Design the crank of a small oscillating knife. It sits on a 6 mm motor shaft and drives a connecting rod through a 10 x 19 x 5 bearing, 0.8 mm off the shaft's axis.

Measure along the shaft from the face of the 6 x 13 x 5 end bearing. The part must stop against that bearing's inner ring, which is 8.2 mm across. The rod's bearing lies from 3 to 8 mm. The shaft has a flat 2.5 mm from its axis, from 7.5 to 14.5 mm, a quarter turn from the throw. The motor flange begins at 17 mm. Beyond the rod's bearing, a radius of 12.5 mm is free.

The rod pushes with up to 130 N, and torque reaches 105 N mm. Speed is 13,000 rpm, up to 16,850 at idle. Please also balance 23 g mm opposite the throw, for the rod's end and half the sliding mass. 300 a year.

The journal must hold a 6 mm bore 0.8 mm off centre. At 10 mm diameter that leaves 1.2 mm of wall on the thin side; a journal for an 8 mm bearing would leave 0.2.

- **Journal:** 5 mm for the bearing, ground 0.005 over size, behind a 12 mm shoulder that is 0.5 high.
- **Nose:** 7.6 mm across and 3 long, so it touches only the end bearing's inner ring and sets the rod's place.
- **Hub:** 14 mm across and 5 long. An M3 set screw meets the shaft's flat at 11 mm from the datum.
- **Counterweight:** a 90° lobe of 12 mm radius, as thick as the hub. It gives about 26 g mm, less 3 for the offset journal, and clears its room by 0.5 mm.

It is milled from 42CrMo4 with journal and bore in one set-up. Then it is hardened, and both are ground: first the bore, then the journal on an arbor that runs 0.8 mm off centre, which fixes the throw.

The model, in build123d:

```python
"""Eccentric. z = 0 is the hub's face on the motor's side; z rises to the nose's end at 13.5, which is the brief's datum."""

from math import cos, radians, sin
from build123d import *

JOURNAL_TIGHT = 0.005  # interference of the rod bearing's inner ring on the ground journal, k5
LEAD = 0.5  # lead-in chamfer
EDGE = 0.3  # chamfer on small pieces
CRANK_BORE = 10
CRANK_W = 5
OUTER_BORE = 6
OUTER_W = 5
THROW = 0.8
HEAD_W = 33
MOTOR_SHAFT_L = 29
FLANGE_BOSS_H = 2
MOTOR_FACE_X = -HEAD_W / 2 - FLANGE_BOSS_H
OUTER_X = MOTOR_FACE_X + MOTOR_SHAFT_L - OUTER_W
HUB_D, HUB_L, LOBE_R, LOBE_ANGLE, LOBE_BLEND = 14, 5, 12, 90, 3.5
SHOULDER_D, SHOULDER_H, HUB_SCREW, HUB_LEAD = 12, 0.5, HUB_L / 2, 0.8
JOURNAL_END = HUB_L + SHOULDER_H + CRANK_W
ECCENTRIC_X = CRANK_W / 2 - JOURNAL_END
ECCENTRIC_NOSE, ECCENTRIC_L = 7.6, OUTER_X - ECCENTRIC_X  # the nose stops on the end bearing, which sets the rod's place along the shaft
UP = (Align.CENTER, Align.CENTER, Align.MIN)
DOWN = (Align.CENTER, Align.CENTER, Align.MAX)


def seat(d, depth, lead=LEAD):
    """A bore with its lead-in, down from the current location."""
    Cylinder(d / 2, depth, align=DOWN, mode=Mode.SUBTRACT)
    Cone(d / 2, d / 2 + lead, lead, align=DOWN, mode=Mode.SUBTRACT)


def facing(origin, way):
    return Plane(origin, z_dir=way)


def lobe_outline():
    """Hub and counterweight; the throw points along +y."""
    half = radians(LOBE_ANGLE / 2)
    with BuildSketch() as outline:
        Circle(LOBE_R)
        far = 3 * LOBE_R
        Polygon((0, 0), (-far * sin(half), -far * cos(half)), (0, -far), (far * sin(half), -far * cos(half)), align=None, mode=Mode.INTERSECT)
        Circle(HUB_D / 2)
        fillet([v for v in outline.vertices() if v.Y < -1 and abs(Vector(v).length - HUB_D / 2) < 0.01], LOBE_BLEND)
    return outline.sketch


with BuildPart() as eccentric:
    extrude(lobe_outline(), HUB_L)
    with Locations((0, THROW, HUB_L)):
        Cylinder(SHOULDER_D / 2, SHOULDER_H, align=UP)
        Cylinder((CRANK_BORE + JOURNAL_TIGHT) / 2, SHOULDER_H + CRANK_W, align=UP)
    chamfer(eccentric.edges().group_by(Axis.Z)[-1], EDGE)
    with Locations((0, 0, JOURNAL_END)):
        Cylinder(ECCENTRIC_NOSE / 2, ECCENTRIC_L - JOURNAL_END, align=UP)
    Hole(OUTER_BORE / 2)
    with Locations(facing((0, 0, 0), (0, 0, -1))):
        seat(OUTER_BORE, HUB_LEAD, HUB_LEAD)
    with Locations(facing((-HUB_D / 2, 0, HUB_SCREW), (-1, 0, 0))):
        Hole(3 / 2, HUB_D / 2)

result = eccentric.part
```
